Inside an optical plug, a fibre ferrule sits on two short posts of a lens block. It must stay pressed home for the life of the cable, with 7 to 11 N, and come off for rework. Heights are from the circuit board.

- Length to be clasped, from the block's front face to the ferrule's back: 15.6 mm.
- Light beams and ferrule centre: height 1.55 mm. The push should act near there.
- The block's front face is flat up to 1.6 mm, and carries a centred rib 3.2 mm wide, 0.8 mm deep and 1.55 mm high.
- A fibre ribbon 2.9 mm wide leaves the ferrule's back at height 1.55 mm.
- Top of the block 3.6 mm; shell ceiling 4.45 mm.
- Fixed ribs stand 7.4 mm apart beside the ferrule.
- It is fitted from above, at up to 85 °C in use.
- 100,000 a year.

Only 0.85 mm is free above the block, so the spring is a flat strip bridging block and ferrule, with a leg down each end. Spring steel 301, 0.25 mm thick, is stamped and its legs folded past square.

Free, the legs' rounded knees stand about 15.1 mm apart. Clasping 15.6 mm spreads them by 0.5 mm. Most of the give is in the 17 mm bar, and I estimate 7 to 9 N, to be measured. At 9 N the bar sees 9 x 2.7 / (6.6 x 0.25² / 6) = 350 MPa, moderate for spring-hard strip.

The legs lean inward, so only the knees touch. They lie below the beams when free and rise towards them as they spread. Below the knees the ends flare by 30° to ride over both faces from above.

At 6.6 mm the clip passes between the ribs with 0.4 mm on each side. A 3.4 mm fork in both legs straddles the ribbon and the block's rib.

The part in FreeCAD (millimetres):

```python
"""Ferrule clip. A spring with two forked legs, which presses the ferrule against the lens block.
z = 0 lies 1 mm above the circuit board, and y = 0 is midway between the legs."""

from math import radians, tan
import FreeCAD as App
import Part
from FreeCAD import Vector

HALF_H = 8.5 / 2
LENS_Y = 25.4
LENS_END = 33
LENS_TOP = 2.6
MT_L = 8
CLIP_W, CLIP_T, CLIP_R, FORK_W, FORK_Z, CLIP_KNEE, CLIP_FLARE, CLIP_LEAD = 6.6, 0.25, 1, 3.4, 1.15, 0, 30, 0.9
CLIP_LEAN, CLIP_SQUEEZE = 1, 0.75
CLIP_HALF = (LENS_END + MT_L - LENS_Y + CLIP_T - CLIP_SQUEEZE) / 2
CLIP_LEG = [(CLIP_HALF + CLIP_LEAD * tan(radians(CLIP_FLARE)), CLIP_KNEE - CLIP_LEAD), (CLIP_HALF, CLIP_KNEE),
            (CLIP_HALF + CLIP_LEAN, LENS_TOP + CLIP_T / 2)]


def both_sides(half):
    return half + [(-x, y) for x, y in reversed(half)]


def nearest_edge(shape, point):
    return min(shape.Edges, key=lambda edge: edge.CenterOfMass.distanceToPoint(point))


def bent_strip(corners, thickness, radius, width):
    """A strip whose middle runs through the corners in the YZ plane, with bends of that inner radius."""
    middle = [Vector(0, y, z) for y, z in corners]
    runs = [(q - p).normalize() for p, q in zip(middle, middle[1:])]
    normals = [Vector(1, 0, 0).cross(run) for run in runs]
    mitres = [(m + n) * (thickness / 2 / (1 + m.dot(n)))
              for m, n in zip(normals[:1] + normals, normals + normals[-1:])]
    left = [p + m for p, m in zip(middle, mitres)]
    right = [p - m for p, m in zip(middle, mitres)]
    outline = [Vector(-width / 2, p.y, p.z) for p in left + right[::-1]]
    strip = Part.Face(Part.makePolygon(outline + outline[:1])).extrude(Vector(width, 0, 0))
    for i in range(1, len(middle) - 1):
        turns_left = runs[i - 1].cross(runs[i]).x > 0
        inner, outer = (left[i], right[i]) if turns_left else (right[i], left[i])
        strip = strip.makeFillet(radius, [nearest_edge(strip, inner)])
        strip = strip.makeFillet(radius + thickness, [nearest_edge(strip, outer)])
    return strip


clip = bent_strip(both_sides(CLIP_LEG), CLIP_T, CLIP_R, CLIP_W)

# the fork straddles the ribbon
fork = Part.makeBox(FORK_W, 4 * CLIP_HALF, FORK_Z + HALF_H, Vector(-FORK_W / 2, -2 * CLIP_HALF, -HALF_H))
fork = fork.makeFillet(0.4, [edge for edge in fork.Edges if abs(edge.tangentAt(edge.FirstParameter).y) > 0.99])

result = clip.cut(fork)
Part.show(result)
```
